- Gives a light, steady drag to hand-turned joints in a toy robot: two wrists and a lock. 300,000 a year, one shape for all.
- Wrist: stem 9 across, with a fixed head of 13.6 that can't be passed; the axial gap is about 1.4 once the claw closes.
- Lock: shaft 8.8, head 15.5, recess 15.8; axial gap 1.3.
- Drag wanted: 5 mN m or more at the wrist, where the claw's own weight needs under 1.
- Gaps vary with the mouldings, and nobody will adjust them.

A hard washer would be loose in one joint and tight in the next. Soft sponge hardly changes its force over a few tenths, so it takes up the spread by itself. It is die-cut from 2 mm sheet and squeezed by about a third.

The bore of 9.2 clears both shafts, and the outside of 15.2 fits the lock's recess. The stem's head blocks the way from the end, so the ring is open over 70° and is pushed on from the side; the sponge gives way over the stem and springs back.

At the wrist only the part under the head works: 64 mm² at about 0.03 MPa is 1.9 N. At a mean radius of 5.8 and a friction of 0.6 that makes 6.6 mN m.

The model, in build123d:

```python
"""Friction washer."""

from math import cos, radians, sin
from build123d import *

WASHER = (9.2, 15.2, 2)
WASHER_MOUTH = 70


def polar(r, angle, about=(0, 0)):
    return about[0] + r * cos(radians(angle)), about[1] + r * sin(radians(angle))


def sector(r0, r1, a0, a1, about=(0, 0)):
    with BuildSketch() as sketch:
        with BuildLine():
            for r in (r0, r1):
                ThreePointArc(*(polar(r, a, about) for a in (a0, (a0 + a1) / 2, a1)))
            for a in (a0, a1):
                Line(polar(r0, a, about), polar(r1, a, about))
        make_face()
    return sketch.face()


def washer(inside, outside, thickness):
    with BuildPart() as ring:
        with BuildSketch():
            add(sector(inside / 2, outside / 2, WASHER_MOUTH / 2, 360 - WASHER_MOUTH / 2))
        extrude(amount=thickness, dir=(0, 0, 1))
    return ring.part


result = washer(*WASHER)
```
